This part ties one end of a tilting wall bracket in a wet cable vault to a single 1/2 inch wall anchor. Take as datum the line of two M6 cross bolts, parallel to the wall and 11 mm off it. The anchor may stand anywhere from 12 to 53 mm outboard of that line. The bolts hold two upright ears, 48.5 mm over their outer faces, which end 8.5 mm outboard of the line and start 5 mm off the wall; 14.2 mm flange nuts sit inside the ears. On round walls the part must lean 10 degrees about the bolts. It passes up to 400 N to the wall, at up to 45 degrees up or down, acting 56 mm off the wall. It may reach 100 mm outboard and 30 mm off the wall. We need 4,000 a year.

The ears need a wall on each side and the anchor needs a flat floor, so the part is a channel, bent from 2.5 mm stainless 304 that can stay bare in a wet vault. It is 54 mm wide, which leaves 49 mm inside: the ears slide in with 0.5 mm of play and the bolts draw the walls shut on them.

The walls are 20 mm high. With the bolts 11 mm up, the flange nuts clear the floor by 1.4 mm. The 54 mm width also gives the base that resists the sideways part of the load.

The slot is 14 mm wide for the 12.7 mm anchor and lets it stand 8 to 63 mm from the bolt line, more than asked at both ends. That sets the length of 84 mm. The walls' outer corners are cut off at 13 mm.

Laser and two bends need no stamping die. The 6.6 mm cross holes are drilled after bending, through both walls at once, so that they line up.

The model, in CadQuery:

```python
"""Foot. x = 0 is its inner end."""

import cadquery as cq

HEAVY = 2.5
BOLT_HOLE = 6.6
FOOT_X, FOOT_L, FOOT_W, FOOT_H, FOOT_CUT = 204, 84, 54, 20, 13
FOOT_BOLT_X, FOOT_BOLT_Z = 212.5, 11  # the line of the cross bolts, 8.5 mm from the inner end and 11 mm off the wall
SLOT_X, SLOT_TRAVEL, SLOT_W = 248, 55, 14

inside = (
    cq.Workplane("XY", origin=(0, 0, HEAVY))
    .box(FOOT_L, FOOT_W - 2 * HEAVY, FOOT_H - HEAVY, centered=(False, True, False))
    .edges("|X and <Z")
    .fillet(HEAVY)
)
slot = (
    cq.Workplane("XY", origin=(SLOT_X - FOOT_X, 0, 0))
    .slot2D(SLOT_TRAVEL + SLOT_W, SLOT_W)
    .extrude(HEAVY)
)
bolt_hole = (
    cq.Workplane("XZ")
    .center(FOOT_BOLT_X - FOOT_X, FOOT_BOLT_Z)
    .circle(BOLT_HOLE / 2)
    .extrude(FOOT_W, both=True)
)

foot = (
    cq.Workplane("XY")
    .box(FOOT_L, FOOT_W, FOOT_H, centered=(False, True, False))
    .edges("|X and <Z")
    .fillet(2 * HEAVY)
    .cut(inside)
    .edges("|Y and >Z and >X")
    .chamfer(FOOT_CUT)
    .cut(slot)
    .cut(bolt_hole)
)

result = foot
```
